A palm-sized toy drone needs a coloured canopy on its back, which also covers the aerial. Datum: x right and y forward from the centre, z up from the ground; mm.

- It sits in a recess with its floor at z 26.6. The recess lies 0.1 outside an outline with these corners on the right half, mirrored to the left: (1.7, -25.5), (5.7, -20.6), (9, -9.2), (12.5, 0), (8.5, 9.8), (6.2, 20). Their radii are 3.2, 14, 25, 8, 22 and 2.6.
- The floor is 1 thick, with a 1.7 hole at (0, 0) for a 1.4 x 4 screw from below.
- A 0.6 aerial wire runs inside, its centre up to z 30.3 at (±4.2, -4.2).
- Upside down, the 30.5 g drone lands on this piece first: 0.30 J from 1 m.
- It is the most visible surface, so no fastener may show.
- 200,000 a year.

Looks and an upside-down landing set this piece. I mould it in blue ABS, which takes its colour and finish from the mould and needs no paint.

The skin is 1 mm thick. It rises to z 32.5 at the centre, which leaves the aerial room beneath, and falls to a low upright edge that fits the recess with 0.1 mm all round. The domed form is stiffer than a flat lid of the same thickness when the drone lands on it.

One boss, 3.2 mm across, hangs from the crown to the recess floor. The 4 mm screw passes 1 mm of floor and reaches 3 mm into the boss, where it forms its own thread in a 1.1 mm pilot. The pilot runs on to 1.1 mm below the outer surface, so the boss is not a solid lump under the crown. Its wall is still 1.1 mm thick where it meets the 1 mm skin, and a glossy face stays free of sink only up to about 0.6 mm, so on a glossy crown a faint ring some 3.4 mm across is likely to show. A 0.6 mm wall would be too thin for the screw, so I give the mould's face for the dome a fine matt texture of about Ra 2.2 µm in place of the gloss, to hide the ring. The dome slopes enough everywhere to leave the textured mould without scuffing; the upright edge has no draft, so its face in the mould stays smooth. The recess stops the canopy turning, so one screw is enough.

The model, in FreeCAD:

```python
"""Canopy."""

import math
import FreeCAD as App
import Part
from FreeCAD import Vector

ROOF = 1.0  # of the ABS pieces
DRAFT = 1.0
SLACK = 0.15  # width and depth of the chamfer at the pilot's mouth
PILOT_D = 1.1
BOSS_D = 3.2
CANOPY_FRONT, CANOPY_X, CANOPY_TOP = 20, 12.5, 32.5
CANOPY_CORNERS = [(1.7, -25.5, 3.2), (5.7, -20.6, 14), (9.0, -9.2, 25), (CANOPY_X, 0, 8), (8.5, 9.8, 22), (6.2, CANOPY_FRONT, 2.6)]
DOME = [(-26, 27.6, 9), (-20, 30.0, 9.5), (-13, 31.5, 12), (-6, 32.3, 16), (0, CANOPY_TOP, 18), (7, 32.1, 15), (14, 30.7, 15), (21, 28.6, 17)]
SEAT_Z = 26.6  # floor of the canopy's recess


def lean(height, angle=DRAFT):
    """How far a drafted face moves over that height."""
    return height * math.tan(math.radians(angle))


def both_sides(half):
    """The corners of a symmetric outline, from those of its right half."""
    return [*half, *[(-x, y, radius) for x, y, radius in reversed(half) if x]]


def turned(profile):
    """A solid of revolution about Z from (radius, z) corners."""
    points = [Vector(r, 0, z) for r, z in profile]
    section = Part.Face(Part.makePolygon(points + points[:1]))
    return section.revolve(Vector(0, 0, 0), Vector(0, 0, 1), 360)


def canopy_plan():
    corners = both_sides(CANOPY_CORNERS)
    points = [Vector(x, y, 0) for x, y, radius in corners]
    arcs = []
    for i, (x, y, radius) in enumerate(corners):
        corner = points[i]
        back = (points[i - 1] - corner).normalize()
        ahead = (points[(i + 1) % len(points)] - corner).normalize()
        half_angle = back.getAngle(ahead) / 2
        reach = radius / math.tan(half_angle)
        middle = corner + (back + ahead).normalize() * (radius / math.sin(half_angle) - radius)
        arcs.append((corner + back * reach, middle, corner + ahead * reach))
    edges = []
    for i, (start, middle, end) in enumerate(arcs):
        edges.append(Part.Arc(start, middle, end).toShape())
        edges.append(Part.LineSegment(end, arcs[(i + 1) % len(arcs)][0]).toShape())
    return Part.Face(Part.Wire(edges))


def prism(plan, z, height, inset=0.0):
    """An outline, set in by inset, drawn from z up."""
    if inset:
        plan = plan.makeOffset2D(-inset)
    return plan.translated(Vector(0, 0, z)).extrude(Vector(0, 0, height))


def screw_boss(height, depth):
    """A boss that stands on z = 0, with its pilot hole and lead-in opening downward."""
    return turned([(PILOT_D / 2 + SLACK, 0), (BOSS_D / 2, 0), (BOSS_D / 2 + lean(height), height), (0, height), (0, depth), (PILOT_D / 2, depth), (PILOT_D / 2, SLACK)])


def dome(depth=0.0):
    """All that lies under the canopy's dome, or under a skin that deep inside it."""
    sections = []
    for y, top, radius in DOME:
        z = top - radius
        r = radius - depth
        right, left = Vector(r, y, z), Vector(-r, y, z)
        arc = Part.Arc(right, Vector(0, y, z + r), left).toShape()
        sections.append(Part.Wire([arc, Part.LineSegment(left, right).toShape()]))
    return Part.makeLoft(sections, True, False, False, 8)


def make_canopy():
    tall = 8
    plan = canopy_plan()
    canopy = prism(plan, SEAT_Z, tall)
    canopy = canopy.common(dome())  # this face is moulded finely matt, to hide the sink over the boss
    canopy = canopy.cut(prism(plan, SEAT_Z, tall, ROOF).common(dome(ROOF)))
    # one screw draws it into its recess
    boss = screw_boss(CANOPY_TOP - SEAT_Z - ROOF / 2, CANOPY_TOP - SEAT_Z - ROOF - 0.1)
    return canopy.fuse(boss.translated(Vector(0, 0, SEAT_Z))).removeSplitter()


result = make_canopy()
Part.show(result)
```
